- Guides and seals the piston rod where it leaves the cylinder of a pneumatic gripper. Two different grippers use it: 800 a year.
- Datum: the cylinder's ceiling.
- Housing: aluminium 6061-T6, 12.0 mm bore through the ceiling, with a 0.3 mm edge break. The wall is 3.9 mm thick in one gripper and 4.5 mm in the other; nothing may stand out beyond it.
- Rod: hardened and ground, 7.97 mm, 8 mm stroke.
- The piston strikes this part 5 mm below the ceiling, with up to 871 N. Its recess, 15 mm across and 4.7 mm deep, passes over whatever hangs into the cylinder.
- 6 bar on the cylinder's side, open air on the other.
- Greased at assembly only; two million cycles.

A wall of 3.9 mm is too thin for both a guide and a seal, but the piston's recess offers 5 mm of room below it. The bush uses both: a shank 3.8 mm long in the wall and a head 14 mm across and 5 mm long in the cylinder.

The seal's groove, 2 mm wide and 10.6 mm across, lies in the head and squeezes a 1.5 mm ring by 12 %. The rest of the bore, about 6 mm long and 8.03 mm wide, guides the rod with 0.06 mm play before the bush is pressed in.

Phosphor bronze runs well on a hardened rod with little grease. Shank, bore and groove are turned in one chucking, so they share one axis. The shank is 12.03 mm, a 0.03 mm press fit. This closes the bore inside the shank by about 0.016 mm, so that about 0.04 mm of play is left there, and the rod still runs free. Air and the piston's blows both push the head against its shoulder: 871 N on 29 mm² is 30 MPa, which the housing bears.

The model, in FreeCAD:

```python
"""Rod bush. Pressed in from the cylinder, whose air holds it on its shoulder at z = 0. The rod's seal lies in the head, behind the bearing land."""

import FreeCAD as App
import Part
from FreeCAD import Vector

PLAY = 0.06
LEAD = 0.4
ROD_D = 8
BUSH_D, BUSH_L, BUSH_HEAD_D, BUSH_HEAD_L, BUSH_PRESS = 12, 3.8, 14, 5, 0.03  # guides the rod; its head hangs into the cylinder
ROD_GROOVE, ROD_SEAL = (2, 1.3), 3.2  # width and gland for 12 % squeeze on the 7.97 mm rod, and its middle under the bush's shoulder


def spun(profile):
    """A solid of revolution about z from (radius, z) corners."""
    points = [Vector(r, 0, z) for r, z in profile]
    face = Part.Face(Part.makePolygon(points + points[:1]))
    return face.revolve(Vector(0, 0, 0), Vector(0, 0, 1), 360)


width, gland = ROD_GROOVE
bore, shank, head, root = (ROD_D + PLAY / 2) / 2, (BUSH_D + BUSH_PRESS) / 2, BUSH_HEAD_D / 2, ROD_D / 2 + gland
groove = [(bore, width / 2 - ROD_SEAL), (root, width / 2 - ROD_SEAL), (root, -width / 2 - ROD_SEAL), (bore, -width / 2 - ROD_SEAL)]
bush = spun([(bore, -BUSH_HEAD_L), (head - LEAD, -BUSH_HEAD_L), (head, LEAD - BUSH_HEAD_L), (head, 0), (shank, 0), (shank, BUSH_L - LEAD), (shank - LEAD, BUSH_L),
             (bore + LEAD, BUSH_L), (bore, BUSH_L - LEAD), *groove])

result = bush
Part.show(result)
```
